A standard servo, with a body of 40.4 × 20 mm and a stall torque of 2 N m, has to be held at the back of a joint block in a camera head. Taking the servo's shaft as datum, the body's middle lies at x = -10.1 and its four ear holes at x = -34.1 and 13.9, y = ±5, with a lead in a 5 mm wide boot at the body's end nearest the shaft; the block, 33 mm wide, offers M3 threads at x = ±11, y = ±13.5. The shaft is centred by a bearing elsewhere in the block, so the servo must be free to shift 0.5 mm in any direction before it is fixed, and 80 a year are required.

This is a flat frame round the servo, laser cut from 3 mm aluminium 6061-T6. It measures 60 × 33 mm, the same width as the block.

The window is 41 × 20.5 mm, so the servo goes through it tail first and rests on its ears. A notch, 2 mm deep and 5 mm wide, lets the lead's boot pass. The ears are screwed into four M3 threads in the plate.

The 0.5 mm of shift comes from 4 mm holes for the block's M3 screws. The bearing sets the shaft, the plate follows, and then the screws are tightened. At stall each screw holds 2,000/(4 × 17.4) = 29 N by friction.

The price is thin metal beside those holes: 1.25 mm to the window and 1 mm to the outer edge. Four spare 3.4 mm holes lie toward the long end.

CAD program (build123d, mm):

```python
"""Servo plate."""

from build123d import *

PLATE = 3
SERVO = (40.4, 20)
SERVO_MID = -10.1
SERVO_HOLES = [(SERVO_MID + x, y) for x in (-24, 24) for y in (-5, 5)]  # standard servo, holes at 48 x 10
SERVO_PLATE = (-40, 20)
SERVO_WINDOW = (SERVO[0] + 0.6, SERVO[1] + 0.5)
SERVO_NOTCH = (2, 5)  # in the window's end, to pass the servo's lead and its boot: depth, width
BLOCK_W = 33
BLOCK_T = 6
BLOCK_FLOAT = 4  # the servo plate's holes for M3: it follows the servo's shaft by 0.5 each way
BLOCK_HOLES = [(x, s * (BLOCK_W - BLOCK_T) / 2) for s in (1, -1) for x in (-11, 11)]
CLEAR = {3: 3.4, 4: 4.5}
SPARE_HOLES = [(x, s * (BLOCK_W - BLOCK_T) / 2) for s in (1, -1) for x in (-35, -27)]

with BuildPart() as plate:
    with BuildSketch():
        with Locations((sum(SERVO_PLATE) / 2, 0)):
            RectangleRounded(SERVO_PLATE[1] - SERVO_PLATE[0], BLOCK_W, 3)
        with Locations((SERVO_MID, 0)):
            RectangleRounded(*SERVO_WINDOW, 1.5, mode=Mode.SUBTRACT)
        with Locations((SERVO_MID + SERVO_WINDOW[0] / 2, 0)):
            RectangleRounded(2 * SERVO_NOTCH[0], SERVO_NOTCH[1], 1, mode=Mode.SUBTRACT)
    extrude(amount=PLATE)
    with Locations(*SERVO_HOLES):
        Hole(1.5)
    with Locations(*BLOCK_HOLES):
        Hole(BLOCK_FLOAT / 2)
    with Locations(*SPARE_HOLES):
        Hole(CLEAR[3] / 2)

result = plate.part
```
